- One of two side walls of a booklet maker; everything between them hangs on it.
- Places are (x, z) in mm: x from mid-cabinet toward the delivery end, z from the floor.
- Bushes, 18 mm outside: crankshaft (-90.6, 480.7), fold roller (78.9, 494.9), tray roller (185.3, 371.5).
- Anvil bar (-49.5, 567.3) and head rail (-38.0, 622.6) end on its inner face and must be placed exactly.
- Two 15 x 30 mm yoke bars pass through at (59.5, 658.8) and (1.1, 463.2), moving 28 mm each way along their 30 mm side, 50° from vertical toward +x.
- In the wall, a 22 mm bush rim swings 9 mm toward -x and up from (55.8, 522.5), then stops.
- Stapling pushes crankshaft and anvil bar toward each other, 400 N each.
- Power supply and control board sit outside, under a side cover.
- Room: 450 mm long, from 74 to 900 mm high.
- Dry room; 300 a year.

At 300 a year a laser-cut plate saves press tools. I choose 2 mm DC01 steel, powder coated. The crankshaft's 400 N bears on 18 x 2 mm of bush seat, about 11 MPa. The stapling forces meet within the sheet between crankshaft and anvil bar.

Flanges along the top, front and rear edges turn outward and stiffen the wall. They stop short of each other at the corners, so that they can be bent. The front and rear ones also take the side cover's nuts.

A cut hole is not true enough for a bush, so the three 18 mm seats are reamed. Drilled holes for 5 mm pilot pins place the anvil bar and head rail; their screws only clamp.

The yoke bars get 19 x 90 mm openings, 2 mm clear all round at both ends of travel. The swinging bush moves in a 32 mm hole, whose edge is its stop. Wires pass through 30 mm holes with grommets.

The model, in CadQuery:

```python
"""Far frame."""

import cadquery as cq
from math import atan2, cos, degrees, dist, radians, sin, tan

PANEL = 1.2
SHEET = 2
M3 = 3
M4 = 4
M5 = 5
M6 = 6
M12 = 12
CLEAR = {M3: 3.4, M4: 4.5, M5: 5.5, M6: 6.4, M12: 12.3}
PRESS_HOLE = {M3: 5.4, M4: 5.4}  # for self-clinching standoffs and nuts
PIN_D = 5
CLOSE_HOLE = 5.1
FLANGE, FIX = 20, 12  # height of a side flange, and of the screws in it
SIDES = (1, -1)
LENGTH, HEIGHT, SKIRT = 450, 900, 74
MIDDLE = (HEIGHT + SKIRT) / 2
COVER_SCREW_OUT = 14
COVER_SCREW_Z = (MIDDLE - 358, MIDDLE + 358)
FRAME_FLANGE, FRAME_INSET, FRAME_TOP = 24, PANEL + 0.1, HEIGHT - PANEL - 1.2
FRONT_X = -160
FLOOR_Z = 98
POST_Z = 393
POST_FIX = (-170, 170)
HOOD = [(98, 886), (222, 886), (222, 596), (150, 536)]  # its rear face
PAN = [(200, 375), (200, FLOOR_Z), (FRONT_X + FLANGE + 1, FLOOR_Z)]
SILL = 20
SILL_FIX = (-170, -50, 70, 190)
CASTOR_H = SKIRT - 1
ROCKER, ROCKER_CUT, LINK, LINK_CUT = (-204, 867), (22, 28), (-187, 332), (14, 29)
START_BUTTON, STAPLE_BUTTON, DOCK_HOLE = (-205, 832), (-208, 764), (-173, 124)
SUPPLY = (48, 176)
SUPPLY_FIX = [(75 * i, 25 * j) for i in SIDES for j in SIDES]
FRAME_EARTHS = [(x, z) for x in (-120, -100, -80) for z in (152, 132)]  # a stud for each earth wire; the last two face outward
BOARD = (40, 291)
BOARD_FIX = [(x, y) for x in (-75, 0, 75) for y in (-45, 45)]
GROMMETS = [(-110, 185), (-110, 265), (10, 365), (170, 770), (147, 489)]
GROMMET_D = 30
TIE_MOUNTS, TIE_SLOT = [(23, 786), (47, 778)], (-46, 825)
RAIL_X, RAIL_TOP, RAIL_BOTTOM, RAIL_RUN, RAIL_SLOPE = -231, 756, 702, 67, 15
RAIL = [(RAIL_X, RAIL_BOTTOM), (RAIL_X, RAIL_TOP), (RAIL_X + RAIL_RUN, RAIL_TOP - RAIL_RUN * tan(radians(RAIL_SLOPE)))]
LID_PIVOT = (69, 869)
LID_OPEN = 110
LID_SCREW_X = (-85, 62)
LID_ARM_LOW = -6
LID_TAIL = (58, -11, -28)
WASHER_D = 24
STOP_HEAD = 8.5
PLUNGER_TIP = 9
INTERLOCK, INTERLOCK_FIX = (LID_PIVOT[0] + 48, LID_PIVOT[1] + LID_TAIL[1] + PLUNGER_TIP), [(-11.1, -5.15), (11.1, 5.15)]
BAIL_FOOT = (-142, 780)
STAPLE_LINE, SLOPE = (-32, 582), 50
BED_FIX = (-140, 55, 160, 325)
FOLD = 120
THROW = 28
BAR_T, BAR_W, BAR_FIX = 15, 30, (-8, 8)
ANVIL = (15, 42, 7.8)
THROAT = 4
ANVIL_BAR, HEAD_RAIL, BEAM = (0, -ANVIL[2] - BAR_W / 2), (-35, 21.5), (0, 119.5)
KNIFE_T = 0.5
KNIFE_BAR = (FOLD - (KNIFE_T + BAR_T) / 2, -51)
GUIDE_POSTS = [(0, 55), (0, -47)]
CRANK = (40, -110)
HOME = (45, -45)
GUIDE_ROD = (-72, 21)
SHAFT_D = 20
BUSH_D = 18
BUSH_RIM = 22
MODULE = 1.5
PINION_TEETH = 20
GEAR_TEETH = 60
MESH_ANGLE = 8.5 * 360 / (PINION_TEETH + GEAR_TEETH)  # a tooth meets a gap when both keys point down the bed
ROLLER_D = 36
ROLLER_W = 29
FOLD_ROLLER, PRESSURE_ROLLER = (FOLD + ROLLER_D / 2, ROLLER_W), (FOLD - ROLLER_D / 2, ROLLER_W)
IDLER_TEETH = round(ROLLER_D / MODULE)
ARM_SHORT, ARM_LONG, NIP_OPEN = MODULE * (PINION_TEETH + IDLER_TEETH) / 2, 66, 2 * THROAT + 1  # the nip passes all that the heads' throat does
NIP_ANGLE = round(degrees(NIP_OPEN / ARM_SHORT), 1)
FIXED_IDLER, ARM_PIVOT = [(u, w + ARM_SHORT) for u, w in (FOLD_ROLLER, PRESSURE_ROLLER)]
ARM_TAIL = (ARM_PIVOT[0], ARM_PIVOT[1] + ARM_LONG)
ROD_D = 10
POST_SPAN = 80
ANCHOR = (ARM_TAIL[0] - POST_SPAN, ARM_TAIL[1])
MOTOR_PCD = 50
MOTOR_BOSS = 24
TRAY_START = (185, 381)
TRAY_RISE = 2
TRAY_FIX = -13
TRAY_BOLT_S = 23
STAY_FOOT = (213, 222)
BELT_T = 1.5
BELT_TOP = 2
ARM_ROD = (205, 556)
ON_BED = cq.Location((STAPLE_LINE[0], 0, STAPLE_LINE[1]), (0, SLOPE, 0))
ON_TRAY = cq.Location((TRAY_START[0], 0, TRAY_START[1]), (0, -TRAY_RISE, 0))


def place(frame, a, b):
    """(x, z) of a point given in a tilted frame."""
    point = (frame * cq.Location((a, 0, b))).toTuple()[0]
    return point[0], point[2]


def bed(u, w):
    return place(ON_BED, u, w)


def along(p, q, s, right=0):
    """The point s from p toward q (from q, if negative), set off to the right of that line."""
    dx, dz = (q[0] - p[0]) / dist(p, q), (q[1] - p[1]) / dist(p, q)
    s %= dist(p, q)
    return p[0] + s * dx + right * dz, p[1] + s * dz - right * dx


def heading(p, q):
    return degrees(atan2(q[1] - p[1], q[0] - p[0]))


def swung(p, pivot, angle):
    return place(cq.Location(xyz(pivot), (0, angle, 0)), p[0] - pivot[0], p[1] - pivot[1])


def xyz(p):
    return p[0], 0, p[1]


CRANK_AT, FOLD_AT, PRESSURE_AT = bed(*CRANK), bed(*FOLD_ROLLER), bed(*PRESSURE_ROLLER)
YOKE_MOTOR = place(ON_BED * cq.Location(xyz(CRANK), (0, MESH_ANGLE, 0)), MODULE * (PINION_TEETH + GEAR_TEETH) / 2, 0)
MOTOR_FIX = [(MOTOR_PCD / 2 * cos(radians(a)), MOTOR_PCD / 2 * sin(radians(a))) for a in (30, 150, 270)]
TRAY_ROLLER = (0, BELT_TOP - BELT_T - SHAFT_D / 2)
TRAY_ROLLER_AT = place(ON_TRAY, *TRAY_ROLLER)
TRAY_BOLT = place(ON_TRAY, TRAY_BOLT_S, TRAY_FIX)
CHUTE, DEFLECTOR = [(99, 496), (207, 428), (207, 389)], [(76, 530), (110, 543), (150, 532), (166, 510)]
FLAP, FLAP_EAR, FLAP_OPEN = [(217, 444), (203, 453), (169, 511)], 17, 60
FLAP_PIVOT, FLAP_FLANGE = along(FLAP[2], FLAP[1], 0, -FLAP_EAR), FLAP_EAR + WASHER_D / 2
FLAP_STOPS = [along(*FLAP[1:], 40, -PIN_D / 2), swung(along(*FLAP[1:], -20, FLAP_FLANGE + PIN_D / 2), FLAP_PIVOT, -FLAP_OPEN)]
SWITCHES = [(INTERLOCK, 0), (along(*FLAP[1:], 17, -PLUNGER_TIP), heading(*FLAP[1:]))]  # place, angle
SWITCH_SCREWS = [(place(cq.Location(xyz(p), (0, -angle, 0)), *fix), angle) for p, angle in SWITCHES for fix in INTERLOCK_FIX]
PINS = [bed(*ANVIL_BAR), bed(*HEAD_RAIL), *FLAP_STOPS]
LID_STOPS = [(LID_SCREW_X[0], LID_PIVOT[1] + LID_ARM_LOW - STOP_HEAD / 2),
             place(cq.Location(xyz(LID_PIVOT), (0, LID_OPEN, 0)), LID_TAIL[0] - 8, LID_TAIL[2] - STOP_HEAD / 2)]
SHAFTS = [CRANK_AT, FOLD_AT, TRAY_ROLLER_AT]
POST_SCREWS, BED_SCREWS = [(FRONT_X + PANEL + FIX, POST_Z + z) for z in POST_FIX], [bed(u, -FIX) for u in BED_FIX]
RAIL_SCREWS = [along(*RAIL[1:], s, FIX) for s in (26, 52)]
FRAME_SCREWS = POST_SCREWS + BED_SCREWS + RAIL_SCREWS
HOOD_SCREWS = [along(*HOOD[:2], 65, FIX), along(*HOOD[1:3], 50, FIX), along(*HOOD[1:3], -40, FIX)]
PAN_SCREWS = [along(*PAN[:2], 110, FIX), along(*PAN[1:], 60, FIX), along(*PAN[1:], -30, FIX)]
CHUTE_SCREWS = [along(*CHUTE[:2], s, FIX) for s in (25, 85)]
DEFLECTOR_SCREWS = [along(*DEFLECTOR[1:3], s, FIX) for s in (13, -13)]
TAPPING_SCREWS = PAN_SCREWS + CHUTE_SCREWS + DEFLECTOR_SCREWS
ANVIL_BAR_SCREWS, HEAD_RAIL_SCREWS = [bed(ANVIL_BAR[0], ANVIL_BAR[1] + d) for d in BAR_FIX], [bed(HEAD_RAIL[0] + d, HEAD_RAIL[1]) for d in BAR_FIX]
SILL_SCREWS = [(x, CASTOR_H + SILL / 2) for x in SILL_FIX]
BAR_SCREWS = [*ANVIL_BAR_SCREWS, *HEAD_RAIL_SCREWS, bed(*GUIDE_ROD), ARM_ROD, *SILL_SCREWS]


def flange(at, length, out, up, t, height):
    """A flange that leaves the edge at `at` along `out`, and bends toward `up` at a radius of t."""
    normal = cq.Vector(*out).cross(cq.Vector(*up))
    return (
        cq.Workplane(cq.Plane(origin=at, xDir=out, normal=normal.toTuple()))
        .moveTo(0, 0)
        .radiusArc((2 * t, 2 * t), -2 * t)
        .lineTo(2 * t, height)
        .lineTo(t, height)
        .lineTo(t, 2 * t)
        .radiusArc((0, t), t)
        .close()
        .extrude(length / 2, both=True)
    )


# The inner face is y = 0.
end, top = LENGTH / 2 - FRAME_INSET - 2 * SHEET, FRAME_TOP - 2 * SHEET
plate = (
    cq.Workplane("XZ")
    .moveTo(0, (top + SKIRT) / 2)
    .rect(2 * end, top - SKIRT)
    .extrude(-SHEET)
)

window = cq.Workplane("XY").box(BAR_T + 4, 4 * SHEET, BAR_W + 2 * THROW + 4).edges("|Y").fillet(2)
for p in (BEAM, KNIFE_BAR):
    plate = plate.cut(cq.Workplane(obj=window.val().moved(ON_BED * cq.Location(xyz(p)))))

plate = plate.union(flange((0, 0, top), 2 * end - 2, (0, 0, 1), (0, 1, 0), SHEET, FRAME_FLANGE))
for way in SIDES:
    plate = plate.union(
        flange((way * end, 0, (top + SKIRT) / 2), top - SKIRT - 4, (way, 0, 0), (0, 1, 0), SHEET, FRAME_FLANGE)
    )

cover_holes = (
    cq.Workplane("YZ")
    .pushPoints([(COVER_SCREW_OUT, z) for z in COVER_SCREW_Z])
    .circle(PRESS_HOLE[M4] / 2)
    .extrude(LENGTH / 2, both=True)
)

plate = (
    plate.cut(cover_holes)
    .pushPoints(FRAME_SCREWS + HOOD_SCREWS + TAPPING_SCREWS).hole(CLEAR[M4])
    .pushPoints([*BAR_SCREWS, *LID_STOPS, LID_PIVOT, FLAP_PIVOT, BAIL_FOOT, STAY_FOOT, TRAY_BOLT, bed(*ANCHOR)]).hole(CLEAR[M5])
    .pushPoints([bed(*p) for p in GUIDE_POSTS]).hole(CLEAR[M6])
    .pushPoints(PINS).hole(PIN_D)
    .pushPoints([bed(*ARM_PIVOT)]).hole(CLOSE_HOLE)
    .pushPoints(SHAFTS).hole(BUSH_D)
    .pushPoints([swung(PRESSURE_AT, bed(*ARM_PIVOT), degrees((NIP_OPEN - 1) / 2 / ARM_SHORT))]).hole(BUSH_RIM + NIP_OPEN + 1)
    .pushPoints([swung(bed(*ARM_TAIL), bed(*ARM_PIVOT), NIP_ANGLE / 2)]).hole(ROD_D + NIP_OPEN * ARM_LONG / ARM_SHORT + 2)
)

for p, angle in SWITCH_SCREWS:
    plate = plate.pushPoints([p]).slot2D(2 + CLEAR[M3], CLEAR[M3], 90 + angle).cutBlind(-SHEET)  # to set the switching point

plate = (
    plate.pushPoints([DOCK_HOLE]).hole(9)
    .pushPoints([ROCKER]).rect(*ROCKER_CUT).cutBlind(-SHEET)
    .pushPoints([LINK]).rect(*LINK_CUT).cutBlind(-SHEET)
    .pushPoints([TIE_SLOT]).slot2D(16, 5, 90).cutBlind(-SHEET)
    .pushPoints([START_BUTTON, STAPLE_BUTTON, bed(*HOME)]).hole(CLEAR[M12])
    .pushPoints(GROMMETS).hole(GROMMET_D)
    .pushPoints([*FRAME_EARTHS, *TIE_MOUNTS, *[(SUPPLY[0] + x, SUPPLY[1] + z) for x, z in SUPPLY_FIX]]).hole(CLEAR[M4])
    .pushPoints([YOKE_MOTOR]).hole(MOTOR_BOSS)
    .pushPoints([(YOKE_MOTOR[0] + x, YOKE_MOTOR[1] + z) for x, z in MOTOR_FIX]).hole(CLEAR[M5])
    .pushPoints([(BOARD[0] + x, BOARD[1] + z) for x, z in BOARD_FIX]).hole(PRESS_HOLE[M3])
    .pushPoints([bed(*FIXED_IDLER)]).hole(CLOSE_HOLE)
)

result = plate
```
